In a pinball game the ball comes up a lane on the right and has to be turned across the top of the field. Design the guide that does this.

Take x from the middle and depth from the inner face of the far wall. The side walls are 284 mm apart, and they and the far wall stand 21 above the playfield. The lane's inner fence ends at depth 138. The ball, 11 mm and 5.4 g, comes up with its centre about 8 from the right wall, at no more than 1.8 m/s. The nearest field nails stand at x −123, depth 130.5, and x 93, depth 99.5, and the ball must be able to pass outside them. The playfield is 9 mm plywood and may be cut up to 4 deep. Hands brush over the top edge. Weak shots must be able to roll back. One per game, 10,000 a year, in living rooms.

The load is tiny. A ball 8 mm from the wall first meets the haunch at 11°, so it knocks with 1.8 × sin 11° = 0.34 m/s, as if dropped from 6 mm. Then its centre runs on a radius of 109 mm, and it presses with 0.0054 × 1.8² / 0.109 = 0.16 N. A strip of DC01 steel, 0.5 mm thick and 23 mm wide, is plenty. It is rolled to shape and painted. Of its width 3 mm stands in a kerf of the playfield and 20 mm above it, 1 mm below the walls' tops. The strip's long edges are rounded, as hands pass there.

A half circle between the walls would be 142 mm deep and take width from the upper field. I use a crown of 200 mm radius over 18° to each side, then haunches of 115 mm. These meet the walls at a depth of 119 mm, and at least 17 mm stays open outside the nails.

Straight tails of 8 mm lie flat on the side walls, so the ball enters along the wall's direction. They end 11 mm above the lane's fence. Each end is a 0.5 mm step; a ball 8 mm from the wall misses it, one that hugs the wall will tick.

CAD program (OpenSCAD, mm):

```openscad
// Arch.

$fn = 96;

WIDTH = 300;
WALL = 8;
INSIDE = WIDTH / 2 - WALL;
SHEET = 0.5; // thickness of the strip
ARCH_H = 20;
CROWN_R = 200;
CROWN_ANGLE = 18;
ARCH_FLAT = 1;
ARCH_TAIL = 8;
ARCH_EDGE = 0.2; // round-edged strip, which doesn't cut
KERF_DEPTH = 3;
HAUNCH_R = (INSIDE - CROWN_R * sin(CROWN_ANGLE) - ARCH_FLAT * cos(CROWN_ANGLE)) / (1 - sin(CROWN_ANGLE));

ARC_STEP = 0.5; // degrees per facet along the large arcs
EDGE_STEPS = 8; // facets per rounded edge

// Points along an arc, each with the angle of its outward normal from +y.
function arc(centre, r, from, to) =
    let (steps = ceil((to - from) / ARC_STEP))
    [for (i = [0 : steps])
        let (t = from + (to - from) * i / steps)
        [centre + r * [sin(t), cos(t)], t]];

// The arch's outer face: three arcs with short flats between them and two straight tails.
// The origin is on the crown's outer face, level with the playfield's face; depth runs along -y.
function arch_line() =
    let (
        a = CROWN_ANGLE,
        haunch_x = INSIDE - HAUNCH_R,
        haunch_y = (CROWN_R - HAUNCH_R) * cos(a) - CROWN_R - ARCH_FLAT * sin(a),
        foot = [INSIDE, haunch_y - ARCH_TAIL]
    )
    concat(
        [[[-foot[0], foot[1]], -90]],
        arc([-haunch_x, haunch_y], HAUNCH_R, -90, -a),
        arc([0, -CROWN_R], CROWN_R, -a, a),
        arc([haunch_x, haunch_y], HAUNCH_R, a, 90),
        [[foot, 90]]
    );

// The strip's cross-section with rounded edges, as [inset from the outer face, z].
function strip_section() =
    let (
        r = ARCH_EDGE,
        corners = [
            [SHEET - r, -KERF_DEPTH + r],
            [SHEET - r, ARCH_H - r],
            [r, ARCH_H - r],
            [r, -KERF_DEPTH + r]
        ]
    )
    [for (c = [0 : 3], i = [0 : EDGE_STEPS])
        let (t = 90 * (c - 1 + i / EDGE_STEPS))
        corners[c] + r * [cos(t), sin(t)]];

// Sweeps a section along a line of [point, normal angle] stations.
module sweep(line, section) {
    n = len(section);
    last = len(line) - 1;

    points = [for (s = line, p = section)
        [s[0][0] - p[0] * sin(s[1]), s[0][1] - p[0] * cos(s[1]), p[1]]];

    sides = [for (i = [0 : last - 1], k = [0 : n - 1])
        let (
            k1 = (k + 1) % n,
            a = i * n + k,
            b = i * n + k1,
            c = (i + 1) * n + k1,
            d = (i + 1) * n + k
        )
        each [[a, b, c], [a, c, d]]];

    start_cap = [for (k = [n - 1 : -1 : 0]) k];
    end_cap = [for (k = [0 : n - 1]) last * n + k];

    polyhedron(points = points, faces = concat([start_cap], sides, [end_cap]), convexity = 4);
}

module arch() {
    sweep(arch_line(), strip_section());
}

arch();
```
